This cover closes the electronics end of a small model-aircraft servo and supports its circuit board; 30,000 are needed a year. Taking the centre of its outer face as datum, with z into the servo and y toward the lead, it meets a 31×16 mm case at z 3.3, which is 14×29 mm inside with corner posts of 1.7 mm radius round (±5.85, ±13.35). Four 1.6 mm screws with heads 3 mm wide and 1.33 mm high pull it on there, a 13 mm motor at y −7.95 ends at z 2.1 with a 10.6 mm cap down to z 1.3, a board 13.6 mm wide from y −0.3 is pressed down by foam and must lie at z 5.7, and half of a 5.4×2.8 mm lead grommet sits in the +y wall at z 3.3.

A shallow tray moulded in PBT-GF30 does the job, with a 1 mm floor that stays 0.3 mm clear of the motor's cap.

The board needs support well above the joint, so two rails 0.8 mm thick rise along the side walls to z 5.7. They stand inside the case walls and end just short of its corner posts. With two short lugs at the motor end, they locate the cover in both directions without a separate lip.

The screw heads sink into 3.2 mm recesses, 1.4 mm deep, so nothing stands proud of the base. The posts round them have a 2.3 mm radius, which leaves 0.7 mm of wall between each recess and the inside. Toward the outer faces the wall is thinner, 0.53 mm, and the 0.5 mm edge round takes nearly all of that at the very base. Where the motor can would touch these posts, a 13.24 mm round relief gives it 0.3 mm of end clearance. The notch in the end wall forms the lower half of the grommet's opening.

The part in CadQuery (millimetres):

```python
"""Bottom cover."""

import math
import cadquery as cq

LENGTH = 31
WIDTH = 16
WALL, CORNER_R, DRAFT = 1, 1, 0.5
LOWER_SEAM = 3.3
EDGE_R = 0.5
SEAM_BREAK = 0.1
LIP_H = 0.7
LIP_PLAY = 0.03
ROOT_R = 0.3
SCREW_X = 5.85
SCREW_Y = 13.35
SCREW_SEAT = 1.4
SCREW_CLEAR = 1.9
SCREW_RECESS = 3.2
MIDDLE_POST_R = 1.7
COVER_POST_R = 2.3
RIB_T = 0.8
FINE_MODULE, OUTPUT_MODULE = 0.3, 0.4  # 0.3 is the finest hob
MOTOR_PINION, FIRST_WHEEL = (FINE_MODULE, 8), (FINE_MODULE, 39)
THIRD_PINION, OUTPUT_WHEEL = (OUTPUT_MODULE, 10), (OUTPUT_MODULE, 32)


def centres(a, b):
    module, teeth = a
    return module * (teeth + b[1]) / 2


OUTPUT_Y = 7.5
LONG_PIN_Y = OUTPUT_Y - centres(THIRD_PINION, OUTPUT_WHEEL)
MOTOR_Y = LONG_PIN_Y - centres(MOTOR_PINION, FIRST_WHEEL)
MOTOR_D = 13
MOTOR_L = 14
MOTOR_FACE_Z = 15.3
MOTOR_CAP_H = 0.8
MOTOR_END_PLAY = 0.3
BOARD_Z = 5.7
BOARD_Y = (-0.3, 14.3)
NECK_W = 5.4
NECK_H = 2.8
SCREWS = [(sx * SCREW_X, sy * SCREW_Y) for sx in (-1, 1) for sy in (-1, 1)]
POST_CORNERS = [(x + math.copysign(WALL, x), y + math.copysign(WALL, y)) for x, y in SCREWS]
ROOM_W, ROOM_L = WIDTH - 2 * WALL, LENGTH - 2 * WALL


def room(z, post_r, height):
    """The inside of a case part from height z: a rectangle less the four screw posts."""
    floor = cq.Workplane("XY", origin=(0, 0, z))
    posts = (
        floor.pushPoints(POST_CORNERS)
        .rect(2 * (post_r + WALL), 2 * (post_r + WALL))
        .extrude(height)
        .edges("|Z")
        .fillet(post_r)
    )
    return floor.rect(ROOM_W, ROOM_L).extrude(height).cut(posts)


def notch(y, depth, height=NECK_H):
    """The opening for the lead's grommet, half in the middle case and half in the cover."""
    return (
        cq.Workplane("XZ", origin=(0, y, LOWER_SEAM))
        .polyline([
            (-NECK_W / 2, 0),
            (-NECK_W / 2 + 0.1, -height / 2),
            (NECK_W / 2 - 0.1, -height / 2),
            (NECK_W / 2, 0),
            (NECK_W / 2 - 0.1, height / 2),
            (-NECK_W / 2 + 0.1, height / 2),
        ])
        .close()
        .extrude(depth, both=True)
    )


cover = (
    cq.Workplane("XY", origin=(0, 0, LOWER_SEAM))
    .placeSketch(cq.Sketch().rect(WIDTH, LENGTH).vertices().fillet(CORNER_R))
    .extrude(-LOWER_SEAM, taper=DRAFT)
    .faces("<Z").edges().fillet(EDGE_R)
    .faces(">Z").edges().chamfer(SEAM_BREAK)
    .cut(room(WALL, COVER_POST_R, LOWER_SEAM))
    .edges(cq.selectors.BoxSelector((-WIDTH, -LENGTH, WALL - 0.01), (WIDTH, LENGTH, WALL + 0.01)))
    .fillet(ROOT_R)
)
motor = (
    cq.Workplane("XY", origin=(0, MOTOR_Y, MOTOR_FACE_Z - MOTOR_L + MOTOR_CAP_H - MOTOR_END_PLAY))
    .circle(MOTOR_D / 2 + 0.12)
    .extrude(LOWER_SEAM)
)
cover = cover.cut(motor).cut(notch(LENGTH / 2, 2 * WALL))

# The foam pad presses the board on two rails; with two short lugs they locate the cover between walls and posts
post_y = SCREW_Y - MIDDLE_POST_R - LIP_PLAY
for y0, y1, top in ((BOARD_Y[0], post_y, BOARD_Z), (-post_y, WALL - post_y, LOWER_SEAM + LIP_H)):
    ribs = (
        cq.Workplane("XY", origin=(0, 0, WALL))
        .pushPoints([(side * (ROOM_W - RIB_T) / 2, (y0 + y1) / 2) for side in (-1, 1)])
        .rect(RIB_T, y1 - y0)
        .extrude(LOWER_SEAM - WALL)
    )
    tips = (
        cq.Workplane("XY", origin=(0, 0, LOWER_SEAM))
        .pushPoints([(side * (ROOM_W - RIB_T - LIP_PLAY) / 2, (y0 + y1) / 2) for side in (-1, 1)])
        .rect(RIB_T - LIP_PLAY, y1 - y0)
        .extrude(top - LOWER_SEAM, taper=2)
    )
    cover = cover.union(ribs).union(tips)

recesses = cq.Workplane("XY").pushPoints(SCREWS).circle(SCREW_RECESS / 2).extrude(SCREW_SEAT)
holes = cq.Workplane("XY").pushPoints(SCREWS).circle(SCREW_CLEAR / 2).extrude(LOWER_SEAM)
cover = cover.cut(recesses).cut(holes)

result = cover
```
